A 110 kV line insulator has a glass-epoxy rod with a steel fitting on each end. It needs a weatherproof cover that keeps rain and dirt from bridging the two.

- Datum: the lower fitting's mouth. The upper mouth is at 1,033 mm.
- Rod: 17.92 mm across.
- Fittings: barrels 33 mm across, round for the first 18 mm behind each mouth, ridged beyond. Each has two grooves 2.5 mm wide, 30 mm across at the bottom, starting 2.5 and 7.5 mm behind the mouth. The bore is 18 mm across, and the mouth has 0.6 mm chamfers inside and out.
- Surface path from steel to steel: at least 3,400 mm.
- It hangs upright in salt and factory dirt for 30 years, unwashed.
- No water may reach the rod, least of all at the mouths.
- Mass: at most 3.3 kg.
- It carries no line load, but the rod stretches about 1% at full pull.
- Output: 50,000 a year.

Unwashed salt calls for a surface on which water beads, so I use HTV silicone. It also follows the rod's stretch. It is injected in one shot round the finished core, in a mould parted through the axis, so no joint lies between shed and sheath.

The sheath is 28 mm across, 5 mm thick over the rod. Twelve sheds of 135 mm stand 83.5 mm apart with two of 110 mm in each gap. The path is 12 × 98 + 22 × 74 + 1,070 = 3,870 mm; one small shed a gap would give only 3,060. All 34 at full size would weigh about 3.7 kg, against some 2.8 kg now.

Sheds slope 7° on top, are flat below, and run from a 2 mm round rim to R3 roots.

At each end a 39 mm collar laps the barrel by 12 mm and fills both grooves. The mould then shuts on the 6 mm of round steel that remains.

Shape alone does not keep water out, for silicone hardly sticks to bare epoxy or zinc. Rod and lapped steel must be cleaned and coated with a primer for silicone before moulding, so that the cover bonds to both along its whole length.

CAD program (FreeCAD, mm):

```python
"""Housing."""

import math
import FreeCAD as App
import Part
from FreeCAD import Vector

SECTION = 1240  # from the ball's shoulder to the socket's seat
BARREL_D = 33
ROD_D = 17.92  # bar ground to +-0.02
BORE_D, MOUTH_CHAMFER = 18, 0.6  # bore H7
GROOVES, GROOVE_W, GROOVE_D = (2.5, 7.5), 2.5, 30  # key and seal for the collar
BALL_D = 32.2  # inside the gauges with forging tolerance and zinc
CROWN_R, SEAT_R, RIM_R = 50, 23, 3
BALL_LENGTH = 113
RIM_AT = BALL_D / 2 - RIM_R
CROWN_H = CROWN_R - math.sqrt((CROWN_R - RIM_R) ** 2 - RIM_AT**2)
BALL_H = CROWN_H + SEAT_R - math.sqrt((SEAT_R - RIM_R) ** 2 - RIM_AT**2)
SOCKET_BARREL, FLOOR_T = 77, 8
ROOM_H = 22
FLOOR = SOCKET_BARREL + FLOOR_T
FREE_ROD = round(SECTION + BALL_H - BALL_LENGTH - FLOOR - ROOM_H)  # mouth to mouth; the arcing distance over the sheds is 1090
SHEATH_D = 28
COLLAR_D, COLLAR_LENGTH, COLLAR_LAP, COLLAR_R = 39, 15.5, 12, 1.5  # a bare round land lies between collar and crimp
LARGE_D, SMALL_D, LARGE_SHEDS, SHEDS_A_PITCH = 135, 110, 12, 3
FIRST_SHED, SHED_PITCH = 56, 83.5
SHED_RIM, SHED_SLOPE, SHED_ROOT_R = 2, 7, 3


def arc(x, z, radius, start, end):
    """Start, middle and end of an arc round (x, z), angles in degrees."""
    angles = [math.radians(a) for a in (start, (start + end) / 2, end)]
    return [Vector(x + radius * math.cos(a), 0, z + radius * math.sin(a)) for a in angles]


def shed_section(diameter, z):
    """Flat below, sloping on top, with a round rim."""
    slope = math.radians(SHED_SLOPE)
    root = SHEATH_D / 2 + SHED_ROOT_R
    nose = arc((diameter - SHED_RIM) / 2, z + SHED_RIM / 2, SHED_RIM / 2, -90, 90 - SHED_SLOPE)
    top = nose[-1]
    root_z = top.z + (top.x - root) * math.tan(slope) + SHED_ROOT_R / math.cos(slope)
    return [
        arc(root, z - SHED_ROOT_R, SHED_ROOT_R, 180, 90),
        nose,
        arc(root, root_z, SHED_ROOT_R, 270 - SHED_SLOPE, 180),
    ]


def collar_section():
    """Collar over a barrel's mouth."""
    bore, outer, groove = BORE_D / 2, BARREL_D / 2, GROOVE_D / 2
    points = [
        (ROD_D / 2, 0),
        (bore, 0),  # no rubber enters the bores
        (bore, -MOUTH_CHAMFER),
        (bore + MOUTH_CHAMFER, 0),
        (outer - MOUTH_CHAMFER, 0),
        (outer, -MOUTH_CHAMFER),
    ]
    for z in GROOVES:
        points += [(outer, -z), (groove, -z), (groove, -z - GROOVE_W), (outer, -z - GROOVE_W)]
    points.append((outer, -COLLAR_LAP))
    corner = COLLAR_D / 2 - COLLAR_R
    end = COLLAR_LENGTH - COLLAR_LAP
    return [[Vector(x, 0, z)] for x, z in points] + [
        arc(corner, -COLLAR_LAP + COLLAR_R, COLLAR_R, -90, 0),
        arc(corner, end - COLLAR_R, COLLAR_R, 0, 90),
        [Vector(SHEATH_D / 2, 0, end)],
    ]


# single points and arcs, joined by straight lines
collar = collar_section()
profile = list(collar)
for n in range((LARGE_SHEDS - 1) * SHEDS_A_PITCH + 1):
    diameter = SMALL_D if n % SHEDS_A_PITCH else LARGE_D
    profile += shed_section(diameter, FIRST_SHED + n * SHED_PITCH / SHEDS_A_PITCH)
profile += [[Vector(p.x, 0, FREE_ROD - p.z) for p in reversed(item)] for item in reversed(collar)]

edges = []
last = profile[-1][-1]
for item in profile:
    edges.append(Part.LineSegment(last, item[0]).toShape())
    if len(item) == 3:
        edges.append(Part.Arc(*item).toShape())
    last = item[-1]

housing = Part.Face(Part.Wire(edges)).revolve(Vector(0, 0, 0), Vector(0, 0, 1), 360)

result = housing
Part.show(result)
```
